Hold a robot cart's battery on the floor of its electronics tray. People carry the cart tilted, so the pack's full weight can act in any direction. Datum: tray floor under the pack's middle; x along the cart, y across.

- Pack: 70 (x) × 133 (y) × 60 high, 1.05 kg, its long top edges free to press on.
- Foam pad on top: 56 × 100 × 4, to be squeezed to 2.8.
- M4 threads in the tray floor at x ±8, y ±77.
- The pack's leads leave its +x end at mid-width, 40 above the floor.
- The tray's rear wall stands at x −39.5.
- The pack must come out with ordinary tools. 15 a year.

The pack can slide four ways and lift, and one folded sheet stops all of it. A band 28 wide runs over the top and down both sides to feet with two screws each. In the middle, over a length of 80, it widens to 74, and there two tabs fold down over the pack's ends.

Each side has 0.5 mm of play, and each end 0.25 inside its lining, so the pack drops in easily. The foam takes up the height: the underside lies 62.8 above the floor, which squeezes the pad to 2.8.

Aluminium sheet of 1.52 is ample. The whole 10 N on one tab's edge bends it with about 5 MPa. The tabs end about 48 above the floor, over the leads, and their outer faces at x ±37 clear the rear wall by 2.5. The piece is laser-cut and folded, with 3 mm corners, and is short enough to tumble smooth.

The tabs are lined. The pack's 21 cells, 18 across and 65 long, fit in it only along x, so the tabs lie over their terminals. Bare tabs would have only the pack's own covering between, and one that wears through it can short cells ahead of any fuse. So after tumbling, each tab gets self-adhesive fish paper, 0.25 thick, on its inner face and round its lower edge. The paper takes half of the 0.5 between tab and pack; where it turns up outside, 2.2 is left to the rear wall. The program draws the sheet alone, without this paper.

CAD program (CadQuery, mm):

```python
"""Battery strap."""

import cadquery as cq

CLEAR = {3: 3.4, 4: 4.5, 5: 5.5, 6: 6.6}  # ISO 273 clearance holes
CORNER_R = 3  # free corners of sheet pieces
TRAY_T = 1.52
TRAY_R = 1.6
BATTERY = (70, 133, 60)
PAD_SQUEEZED = 2.8
STRAP_PLAY, STRAP_FOOT, STRAP_W, STRAP_TAB, STRAP_SCREWS = 0.5, 16, 28, (80, 16), (16, 154)  # the tabs' fish paper takes 0.25 of the play at each end

STRAP_TOP = BATTERY[2] + PAD_SQUEEZED + TRAY_T / 2
STRAP_X, STRAP_Y = (BATTERY[0] + TRAY_T) / 2 + STRAP_PLAY, (BATTERY[1] + TRAY_T) / 2 + STRAP_PLAY

half_t = TRAY_T / 2
outer_r = TRAY_R + TRAY_T  # outside of a bend

# the band over the battery, with its two feet
band = (
    cq.Workplane("YZ")
    .moveTo(0, STRAP_TOP + half_t)
    .lineTo(STRAP_Y + half_t - outer_r, STRAP_TOP + half_t)
    .tangentArcPoint((outer_r, -outer_r))
    .lineTo(STRAP_Y + half_t, TRAY_T + TRAY_R)
    .tangentArcPoint((TRAY_R, -TRAY_R))
    .lineTo(STRAP_Y + STRAP_FOOT, TRAY_T)
    .lineTo(STRAP_Y + STRAP_FOOT, 0)
    .lineTo(STRAP_Y - half_t + outer_r, 0)
    .tangentArcPoint((-outer_r, outer_r))
    .lineTo(STRAP_Y - half_t, STRAP_TOP - half_t - TRAY_R)
    .tangentArcPoint((-TRAY_R, TRAY_R))
    .lineTo(0, STRAP_TOP - half_t)
    .mirrorY()
    .extrude(STRAP_W / 2, both=True)
    .edges("|Z and (>Y or <Y)")
    .fillet(CORNER_R)
)

# the tabs down the battery's sides
tabs = (
    cq.Workplane("XZ")
    .moveTo(0, STRAP_TOP + half_t)
    .lineTo(STRAP_X + half_t - outer_r, STRAP_TOP + half_t)
    .tangentArcPoint((outer_r, -outer_r))
    .lineTo(STRAP_X + half_t, STRAP_TOP - STRAP_TAB[1])
    .lineTo(STRAP_X - half_t, STRAP_TOP - STRAP_TAB[1])
    .lineTo(STRAP_X - half_t, STRAP_TOP - half_t - TRAY_R)
    .tangentArcPoint((-TRAY_R, TRAY_R))
    .lineTo(0, STRAP_TOP - half_t)
    .mirrorY()
    .extrude(STRAP_TAB[0] / 2, both=True)
    .edges("|X and <Z")
    .fillet(CORNER_R)
)

screw_holes = (
    cq.Workplane("XY")
    .rarray(*STRAP_SCREWS, 2, 2)
    .circle(CLEAR[4] / 2)
    .extrude(2 * TRAY_T, both=True)
)

result = band.union(tabs).cut(screw_holes)
```
